The main motor of a panel saw swings on a hinge so that its belt can be moved and tightened. You are to design the hinge's fixed shaft.

Take the outer face of the cast boss that holds it as zero. The boss has a bore of 30 mm, 50 mm deep. The motor's hinge tube has a bore of 30 mm and runs from 77 to 315 mm. A split clamp collar, 15 mm wide for a 30 mm shaft, keeps it from sliding off.

Motor, base and tube weigh 47 kg, with their centre at 243 mm. The belt pulls with about 600 N, at up to 61 mm. The tube turns a few degrees, only when the belt is changed. The shaft is never removed. One per saw, 300 a year, in an enclosed but dusty cabinet.

This is a cantilever, and its worst section is where it leaves the boss. If both loads act the same way, the moment is 461 N x 0.243 m + 600 N x 0.061 m = 149 Nm. At 30 mm diameter that makes 56 MPa, comfortable for C45 even with the notch of the shoulder.

The shaft is turned from 40 mm bar in three steps. The first, 30.04 mm and 50 mm long, is pressed into the boss with 0.04 mm of interference. The middle stays at 40 mm for 77 mm. Its one shoulder stops the shaft against the boss, and the other sets where the hinge tube begins, so no spacer is needed.

The long journal is 29.9 mm, which gives the tube 0.1 mm of play: enough to turn by hand, little enough to keep the pulleys in line. It ends at 335 mm, 5 mm beyond the collar. Chamfers of 1 mm at both ends help assembly.

The model, in build123d:

```python
"""Motor pivot, along z.

z = 0 is the plane of the saw blade; the outer face of the boss, from which the brief counts, is at z = 130.
"""

from functools import cache
from build123d import *

CARRIER_Y = (78, 92)
PIVOT_BOSS_Y = 130
QUADRANT_Y = 207


def outline(points, mode=Mode.ADD):
    """Sketch: a polygon through (u, v) or (u, v, corner radius)."""
    with BuildSketch() as sketch:
        Polygon(*[p[:2] for p in points], align=None)
        for u, v, r in (p for p in points if len(p) == 3):
            fillet(sketch.vertices().sort_by_distance((u, v, 0))[0], r)
    add(sketch.sketch, mode=mode)


def revolved(profile, mode=Mode.ADD):
    """Feature: the profile (r, z) turned about z."""
    with BuildSketch(Plane.XZ) as section:
        outline(profile)
    revolve(section.sketch, Axis.Z, mode=mode)


def stepped(start, steps, bore=0, lead=0.5):
    """Feature: a shaft along z from start, in steps of (diameter, end), with a lead-in at both ends."""
    rim, z = [], start
    for d, end in steps:
        rim += [(d / 2, z), (d / 2, end)]
        z = end
    first, last = rim[0][0], rim[-1][0]
    revolved([(bore / 2, start), (first - lead, start), (first, start + lead), *rim[1:-1], (last, z - lead), (last - lead, z), (bore / 2, z)])


@cache
def make_motor_pivot():
    with BuildPart() as p:
        stepped(CARRIER_Y[0] + 2, [(30.04, PIVOT_BOSS_Y), (40, QUADRANT_Y), (29.9, 465)], lead=1)
    return p.part


result = make_motor_pivot()
```
